Between a positioner's reducer and its welding table sits this connecting piece. The reducer's output is 120 mm across with eight M10 threads on a 96 mm circle; the table's foot is a 10 mm steel disc, 220 mm across, with a 60 mm centre bore and clearance holes for four M12 x 30 screws on a 100 mm square. A sliding earth contact, 12 mm wide, presses on the underside 112 mm from the axis, the drive peaks at 850 N·m, the upright table adds about 750 N·m of tipping, and the maker needs 120 a year.

Everything here is round and must run true, so it is turned from C45 and left bare for the earth contact. The contact sets the diameter: its track ends at 118 mm radius, and 250 mm across leaves a margin. A lip 4 mm deep centres the hub on the reducer, and a spigot of 59.96 mm, 6 mm high, centres the table. The lip ends at 64 mm radius, just inside the M12 threads. At 24 mm thick, the M10 heads sink below the face in 11 mm counterbores, and the M12 screws get 20 mm of thread. Eight M10 at 40 kN and a friction of 0.12 hold 8 x 40 x 0.12 x 48 = 1,840 N·m, twice the peak. A 40 mm hole runs through the centre.

CAD program (CadQuery, mm):

```python
"""Table hub."""

import cadquery as cq

CLEAR = {2: 2.4, 3: 3.4, 4: 4.5, 5: 5.5, 6: 6.6, 8: 9, 10: 11, 12: 13.5}
COUNTERBORE = {3: 6.2, 4: 7.6, 5: 9.5, 6: 11, 8: 14, 10: 17}
SLIP = 0.04  # play of a pilot: taken off the table's spigot, added to the bore of the reducer's lip
LEAD_IN = 0.5
pitch = 100
out, out_circle, count = 120, 96, 8
hub, hub_spigot = (250, 24), 60

(d, t), seat, spigot = hub, (out + SLIP) / 2, (hub_spigot - SLIP) / 2
bore = 40

profile = [
    (bore / 2, 0),
    (seat, 0),
    (seat, -4 + LEAD_IN),
    (seat + LEAD_IN, -4),
    (seat + 4, -4),
    (seat + 4, 0),
    (d / 2 - 1, 0),
    (d / 2, 1),
    (d / 2, t - 1),
    (d / 2 - 1, t),
    (spigot, t),
    (spigot, t + 5),
    (spigot - 1, t + 6),
    (bore / 2, t + 6),
]
top = cq.Workplane("XY", origin=(0, 0, t))

result = (
    cq.Workplane("XZ")
    .polyline(profile)
    .close()
    .revolve(360, (0, 0, 0), (0, 1, 0))
    .copyWorkplane(top)
    .polarArray(out_circle / 2, 180 / count, 360, count)
    .cboreHole(CLEAR[10], COUNTERBORE[10], 11)
    .copyWorkplane(top)
    .rarray(pitch, pitch, 2, 2)
    .hole(12)
)
```
